- Side beam of a belt conveyor's bed, 6,000 mm long, indoors and dry. x runs from its outer end, z from its underside.
- Deck: edges rest inside at z 107. M5 screws 16 mm in, 300 and 900 mm each side of x 1,037.5, 3,022.5 and 5,007.5; a nip bar's at x 25.
- Cross members: M6 at z 79 and 97; x 200, 2,030, 4,015, 5,800 and the three deck positions.
- Pulley holder, splice plate: M8, 50 and 120 mm from the ends, z 32 and 90.
- Return rollers: sprung 11 mm hexagon axles, x 1,300 and 5,200, z 34; tray screws 56 mm beside them.
- Snub axles: M8, x 2,800 and 3,400, z 29, shifting ±6 mm; anchors 45 mm nearer each other.
- Stands and drive are fixed below with M8 bolts. A clip-on cover hides cables outside.
- Joint cover, over the inner end: clips into grooves in the rail's top and underside; a 4 mm peg enters the outer face at x 5,993, z 12.
- Frame's earth lead: M5 screw with a serrated washer, x 2,370, z 36.
- Span 3,020 mm: 750 N spread, 350 N central, sag 6 mm at most.
- 300 a year.

Deck seat, hanging points and cable channel all run the full length, so one extruded section in 6063-T6 can provide them. At 1.8 km a year a die is justified.

The section is 120 mm high and 25 mm wide with a 4 mm web, and its second moment is about 1.5 million mm⁴. The spread load bends it 5 × 750 × 3,020³ / (384 × 70,000 × 1.5 million) = 2.6 mm. The central load adds 1.9 mm, so the total stays under 6.

- **Ledge:** 24 × 3 mm, with 6.4 mm holes for press-in M5 nuts.
- **T-slot underneath:** it takes M8 nuts anywhere, so stands and drive need no drilled holes.
- **Channel open outward:** screw heads and cables lie inside it, and its 2.5 mm lips hold the cover.
- **Hexagon holes, 11.7 mm:** an 11 mm axle measures 12.7 over its corners, so it can't turn.
- **Snub slots, 21 × 9 mm:** they give an M8 screw its ±6 mm.

The rail is anodised.

The part in CadQuery (millimetres):

```python
"""Tail rail far.

The solid's x = 0 is the rail's middle, 3,000 mm from its outer end; y = 0 is its inner face.
The places listed first have x from the conveyor's middle, 5,400 mm from that outer end.
"""

import math

import cadquery as cq

SIDES = (-1, 1)
ENDS = (-1, 1)
LENGTH = 11000
BELT_TOP = 720
BELT_T = 2
FRAME_W = 460
RAIL_W, RAIL_H, RAIL_WALL, RAIL_R = 25, 120, 4, 1.5
RAIL_Y = FRAME_W / 2 - RAIL_W
RAIL_TOP = BELT_TOP - BELT_T
RAIL_Z = RAIL_TOP - RAIL_H
CAP_NOSE = 100
RAIL_END = LENGTH / 2 - CAP_NOSE
JOINT_X = 600
x0, x1 = -RAIL_END, JOINT_X
RAIL_FOOT_H, LIP_T, LIP_LOW, LIP_HIGH = 15.5, 2.5, 19.5, 112
DIE_R = 0.5  # the small corners of the extrusions
CLIP_GROOVE_Y, CLIP_GROOVE_W, CLIP_GROOVE_DEPTH = 19.5, 3, 0.8
SLOT_MOUTH, SLOT_LIP, SLOT_W, SLOT_WALL, SLOT_DEPTH = 8.2, 4.5, 20, 7, 12.25  # slot I8
DECK_T = 15
DECK_END = RAIL_END - 45
DECK_PANELS = 3
FACING_T = 1
DECK_PITCH = (x1 + DECK_END) / DECK_PANELS
DECKS_X = [-DECK_END + (k + 0.5) * DECK_PITCH for k in range(DECK_PANELS)]
DECK_SCREWS_DX = (-900, -300, 300, 900)
DECK_SCREWS_X = [x + dx for x in DECKS_X for dx in DECK_SCREWS_DX]
DECK_SCREW_Y = 189
LEDGE_W, LEDGE_T = 24, 3
LEDGE_H = RAIL_H - FACING_T - DECK_T
CROSS_H = 32
CROSS_PORT_DZ = 9
CROSS_MID_H = LEDGE_H - CROSS_H / 2
CROSS_END = 200  # one so far from each end of a section, and one under each long panel's middle and joint
CROSS_X = sorted([
    x0 + CROSS_END,
    x1 - CROSS_END,
    *(-DECK_END + k * DECK_PITCH / 2 for k in range(1, 2 * DECK_PANELS)),
])
END_HOLES_DX, END_HOLES_H = (50, 120), (32, 90)  # at each end of each rail
COVER_PEG_DX, COVER_PEG_H = 7, 12  # two pegs hold the joint cover in its place; one enters this rail, the other the next
COVER_PEG_HOLE_D, COVER_PEG_HOLE_DEPTH = 4.5, 3
NIP_SCREW_DX = -25
LEDGE_NUTS_X = [-(RAIL_END + NIP_SCREW_DX), *DECK_SCREWS_X]
RETURN_Z = 657
SNUB_D = 60
SNUBS_X = (-2600, -2000)
TRACKING = 6
SNUB_Z = RETURN_Z - SNUB_D / 2
TRACK_FIXING_DX = 45
TRACK_FIXINGS_X = [x - e * TRACK_FIXING_DX for x, e in zip(SNUBS_X, ENDS)]
ROLLER_D = 50
ROLLERS_X = (-4100, -200)
ROLLER_Z = RETURN_Z - ROLLER_D / 2
HEX_HOLE = 11.7
TRAY_SCREW_DX = 56
TRAY_PILOT_D = 3.7
BOX_X = -3030
BOND_H = 36
CLEAR = {5: 5.5, 6: 6.6, 8: 9}
CLINCH_HOLE = 6.4


def rail_section():
    """Its corners are square only where a barb catches or a cross member seats."""
    mid, floor = RAIL_W / 2, SLOT_W / 2 - (SLOT_DEPTH - SLOT_WALL)
    lip, roof, shelf = RAIL_W - LIP_T, RAIL_H - RAIL_WALL, LEDGE_H + LEDGE_T
    half = [(SLOT_MOUTH / 2, 0), (SLOT_MOUTH / 2, SLOT_LIP), (SLOT_W / 2, SLOT_LIP), (SLOT_W / 2, SLOT_WALL), (floor, SLOT_DEPTH)]
    slot = [*((mid - y, z, DIE_R) for y, z in half), *((mid + y, z, DIE_R) for y, z in reversed(half))]
    channel = [(y, z, DIE_R) for y, z in ((lip, RAIL_FOOT_H), (RAIL_WALL, RAIL_FOOT_H), (RAIL_WALL, roof), (lip, roof))]
    face = [(RAIL_W, 0, RAIL_R), (RAIL_W, LIP_LOW, DIE_R), (lip, LIP_LOW), *channel, (lip, LIP_HIGH), (RAIL_W, LIP_HIGH, DIE_R), (RAIL_W, RAIL_H, RAIL_R)]
    ledge = [(0, shelf, DIE_R), (-LEDGE_W, shelf, DIE_R), (-LEDGE_W, LEDGE_H, DIE_R), (0, LEDGE_H)]
    points = [(0, 0, DIE_R), *slot, *face, (0, RAIL_H, DIE_R), *ledge]

    sketch = cq.Sketch().polygon([point[:2] for point in [*points, points[0]]])
    for y, z, corner in (point for point in points if len(point) == 3):
        sketch = sketch.reset().vertices(cq.selectors.NearestToPointSelector((y, z, 0))).fillet(corner)
    return (
        sketch.reset()
        .push([(CLIP_GROOVE_Y, 0), (CLIP_GROOVE_Y, RAIL_H)])
        .rect(CLIP_GROOVE_W, 2 * CLIP_GROOVE_DEPTH, mode="s")
        .reset()
    )


def on_rail(places):
    """Turns x from the conveyor's middle into x from the rail's own. The second number stays: z from the underside or, for the ledge, y from the inner face."""
    return [(x - (x0 + x1) / 2, h) for x, h in places]


ends = on_rail([(x, h) for dx in END_HOLES_DX for x in (x0 + dx, x1 - dx) for h in END_HOLES_H])
cross = on_rail([(x, CROSS_MID_H + s * CROSS_PORT_DZ) for x in CROSS_X for s in SIDES])
rollers = on_rail([(x, ROLLER_Z - RAIL_Z) for x in ROLLERS_X])
trays = on_rail([(x + e * TRAY_SCREW_DX, ROLLER_Z - RAIL_Z) for x in ROLLERS_X for e in ENDS])
snubs = on_rail([(x, SNUB_Z - RAIL_Z) for x in SNUBS_X])
anchors = on_rail([(x, SNUB_Z - RAIL_Z) for x in TRACK_FIXINGS_X])
bond = on_rail([(BOX_X, BOND_H)])
deck = on_rail([(x, DECK_SCREW_Y - RAIL_Y) for x in LEDGE_NUTS_X])
pegs = on_rail([(JOINT_X - COVER_PEG_DX, COVER_PEG_H)])

rail = cq.Workplane("YZ").placeSketch(rail_section()).extrude((x1 - x0) / 2, both=True)

# the web
rail = (
    rail.copyWorkplane(cq.Workplane("XZ", origin=(0, RAIL_WALL, 0)))
    .pushPoints(ends + anchors).circle(CLEAR[8] / 2).cutBlind(RAIL_WALL)
    .pushPoints(cross).circle(CLEAR[6] / 2).cutBlind(RAIL_WALL)
    .pushPoints(trays).circle(TRAY_PILOT_D / 2).cutBlind(RAIL_WALL)
    .pushPoints(bond).circle(CLEAR[5] / 2).cutBlind(RAIL_WALL)
    .pushPoints(rollers).polygon(6, HEX_HOLE / math.cos(math.pi / 6)).cutBlind(RAIL_WALL)  # roller frame
    .pushPoints(snubs).slot2D(2 * TRACKING + CLEAR[8], CLEAR[8]).cutBlind(RAIL_WALL)
)

# the ledge
rail = (
    rail.copyWorkplane(cq.Workplane("XY", origin=(0, 0, LEDGE_H + LEDGE_T)))
    .pushPoints(deck).circle(CLINCH_HOLE / 2).cutBlind(-LEDGE_T)
)

# the outer face
rail = (
    rail.copyWorkplane(cq.Workplane("XZ", origin=(0, RAIL_W, 0)))
    .pushPoints(pegs).circle(COVER_PEG_HOLE_D / 2).cutBlind(COVER_PEG_HOLE_DEPTH)
)

result = rail
```
